A robot's rear plate has a window 60 mm wide and 88 mm high through which its back-up battery board is reached, and we need the door that closes it against dust and carries the board on its inside. Measured from the window's middle, the plate has M4 threads at ±37 and ±46 mm; the board, 56 × 84 mm, hangs on four spacers at ±23 and ±37 mm, each with an M3 stud 4 mm long. A socket's flange begins 50.5 mm to one side, the plate ends 44 mm to the other, screw heads begin 53.75 mm above and below, and 600 doors are needed a year.

The door has to close a window, hold a light board and let no dust in through its own holes. A flat plate does this. It is laser cut from 6061-T6, then drilled and tapped.

At 86 × 104 mm it overlaps the window by 13 mm at the sides and 8 mm at the ends, and still clears the screw heads by 1.75 mm and the socket by 7.5 mm. Four 4.5 mm holes take the M4 screws.

The board's M3 threads are blind, so the outside stays closed. A 4 mm stud needs 4.8 mm of thread; with the tap's run-out and the drill's point the hole is 6.8 mm deep. That sets the thickness of 8 mm, which leaves 1.2 mm of metal. The board comes out with the door, with 2 mm to spare all round in the window. Corners have a radius of 5 mm.

The model, in CadQuery:

```python
"""Battery door."""

import cadquery as cq

PITCH = {3: 0.5, 4: 0.7, 5: 0.8, 6: 1, 8: 1.25, 10: 1.5, 12: 1.75}
TAP_DRILL = {3: 2.5, 4: 3.3, 5: 4.2, 6: 5, 8: 6.8, 10: 8.5, 12: 10.2}
CLEAR = {3: 3.4, 4: 4.5, 5: 5.5, 6: 6.6, 8: 9, 10: 11, 12: 13.5}
RUN_OUT = 2.5  # pitches drilled past a blind thread
POINT = 0.3  # length of a drill's point, in diameters
PANEL_T = 8
DOOR_SIZE = (86, 104)
BOARD_POINTS = (46, 74)
DOOR_POINTS = (74, 92)


def tapped_hole(size, depth):
    """A blind tapped hole with its drill's point, upward from the origin."""
    d = TAP_DRILL[size]
    drilled = depth + RUN_OUT * PITCH[size]
    return (
        cq.Workplane("XZ")
        .polyline([
            (0, 0),
            (size / 2, 0),
            (size / 2, depth),
            (d / 2, depth),
            (d / 2, drilled),
            (0, drilled + POINT * d),
        ])
        .close()
        .revolve(360, (0, 0), (0, 1))
    )


def battery_door_blank():
    return cq.Workplane("XY").rect(*DOOR_SIZE).extrude(PANEL_T).edges("|Z").fillet(5)


DOOR_BOLTS = (
    cq.Workplane("XY")
    .rarray(*DOOR_POINTS, 2, 2)
    .circle(CLEAR[4] / 2)
    .extrude(PANEL_T)
)
SPACER_THREAD = tapped_hole(3, 4.8).val()
SPACER_THREADS = (
    cq.Workplane("XY")
    .rarray(*BOARD_POINTS, 2, 2)
    .eachpoint(lambda loc: SPACER_THREAD.moved(loc))
)

result = battery_door_blank().cut(DOOR_BOLTS).cut(SPACER_THREADS)
```
